A small circularly polarised aerial for 5.8 GHz video, where the wavelength is 52 mm, has three equal loops round the end of a coaxial cable. Design one loop.

Datum: the feed point on the cable's axis, z along the axis and outward, in mm.

- The cable's screen is 3.6 across and ends at z 0.2. Its core, 1 mm across, stands out to z 2.2.
- One end of the loop is soldered to the screen, the other to the core, and it must not touch the screen on its way there.
- Loops stand 120 degrees apart. Each is mounted with its plane tilted by 19 degrees about its own middle radius, core end upward, and may overlap its neighbour if the two don't touch.
- A closed cap surrounds them: inside radius 14.5 at the feed, roof 5.1 above it on the axis, floor 4.8 below it at the cable and rising evenly to 3.6 below it at the wall.
- The loop must keep its shape in crashes without other support.
- 6,000 a year.

Copper conducts well, solders directly and bends cold, so the loop is one length of 0.8 mm wire, formed on a wire bender.

It has two radial legs and an arc of 11.5 mm radius between them, which leaves room inside the cap. The arc spans 130 degrees. Measured to sharp corners the path is 11.5 + 26 + 11.5 = 49 mm, a little under one wavelength. Corners of 1.5 mm radius and the gaps at the cable shorten the wire itself to about 45 mm, so the tuning has to be measured.

The legs end at different radii: 2 mm for the screen, 0.9 mm for the core. The last bend lifts the core leg by 7 degrees out of the loop's plane. With the mounting tilt, its end then meets the core about 1.5 mm above the feed and clears the screen by about 0.9 mm. The lift also leaves room for the neighbouring loop to pass beneath.

CAD program (OpenSCAD, mm):

```openscad
/*
Antenna lobe. An arc of wire between two radial legs; the leg to the core is lifted clear of the screen.

Drawn before the mounting tilt: the origin is the feed point, x the loop's middle radius, and z square to the loop's plane.
*/

$fn = 96;

COAX_D = 3.6;
LOBE_WIRE = 0.8;
LOBE_REACH = 11.5;
LOBE_SPAN = 130;
LOBE_CORNER = 1.5;
LOBE_LIFT = 7;
FEED_PIN = 1;

LOBE_FEET = [COAX_D / 2 + 0.2, FEED_PIN / 2 + 0.4];  // one leg ends on the screen, the other on the core
LOBE_TURN = asin(LOBE_CORNER / (LOBE_REACH - LOBE_CORNER));
LOBE_LEG = sqrt(pow(LOBE_REACH - LOBE_CORNER, 2) - pow(LOBE_CORNER, 2));

RIM_END = LOBE_SPAN / 2 - LOBE_TURN;  // angle from x to where the rim meets a corner
WIRE_FN = 48;
eps = 0.01;

// Wire bent about z, from the x axis counterclockwise
module bend(r, angle) {
    rotate_extrude(angle = angle)
        translate([r, 0])
            circle(d = LOBE_WIRE, $fn = WIRE_FN);
}

// Corner and radial leg, with the end of the rim on the x axis
module leg(foot) {
    translate([LOBE_REACH - LOBE_CORNER, 0, 0])
        bend(LOBE_CORNER, 90 + LOBE_TURN);
    rotate([0, 0, LOBE_TURN])
        translate([foot, 0, 0])
            rotate([0, 90, 0])
                cylinder(h = LOBE_LEG - foot + eps, d = LOBE_WIRE, $fn = WIRE_FN);
}

module rim() {
    overlap = 0.1;  // degrees run into each corner
    rotate([0, 0, -RIM_END - overlap])
        bend(LOBE_REACH, 2 * (RIM_END + overlap), $fn = 192);
}

union() {
    mirror([0, 1, 0])
        rotate([0, 0, RIM_END])
            leg(LOBE_FEET[0]);

    rim();

    // lifted about the tangent at the end of the rim
    rotate([0, 0, RIM_END])
        translate([LOBE_REACH, 0, 0])
            rotate([0, LOBE_LIFT, 0])
                translate([-LOBE_REACH, 0, 0])
                    leg(LOBE_FEET[1]);
}
```
